An air hose of 9.5 bore is pushed onto this fitting, which blows across the sloping bed of a chip conveyor, among wet steel chips and coolant. It is held by an upright stainless tab 3 thick, whose inner face is 139.7 from the bed's centre line and whose 12.5 hole lies 17 above the bed; the work's path reaches 111.1 from the centre line and must stay free, and the hose comes from outside. The fitting should be adjustable along its axis and survive a 200 N sideways pull on a snagged hose; 150 are made a year.

The fitting has to hold a hose at one end and be set in a plain hole at the other. It is turned from 304 bar in one piece, which suits 150 a year and bears coolant.

The body is threaded M12 x 1 for 31.8 of its 56 length and passes the 12.5 hole. A 6 high nut on each side of the 3 mm tab takes up 15 of that thread, and the rest allows the nozzle to be set in or out. As placed, its inner end is 12.9 outside the work's path.

At the hose end a 10.6 bead stretches the 9.5 hose, which then closes on a 9.6 neck, 13 long, with room for a clip. The bore is 6 throughout.

Set like this, the neck is the weakest place. A 200 N pull at the tip, 23 away, bends it with 4600 N mm on a section of 74 mm³, or about 62 MPa.

The part in OpenSCAD (millimetres):

```openscad
// Nozzle. Two nuts clamp it in its tab.
// z = 0 is its inner end, 124 from the bed's centre line as placed; z points out, toward the hose.

$fn = 96;

NOZZLE_L = 56;
NOZZLE_D = 12;
NOZZLE_BORE = 6;
NOZZLE_BEAD = [[9, 0], [10.6, 2], [10.6, 8], [9.6, 10], [9.6, 23], [NOZZLE_D, 24.2]];  // diameter, and how far from the hose end

// A round piece about z from its half section, [diameter, z] at each corner.
module turned(profile) {
    rotate_extrude()
        polygon([for (p = profile) [p[0] / 2, p[1]]]);
}

turned(concat(
    [[NOZZLE_BORE, 0], [NOZZLE_BORE, NOZZLE_L]],
    [for (b = NOZZLE_BEAD) [b[0], NOZZLE_L - b[1]]],
    [[NOZZLE_D, 0]]
));
```
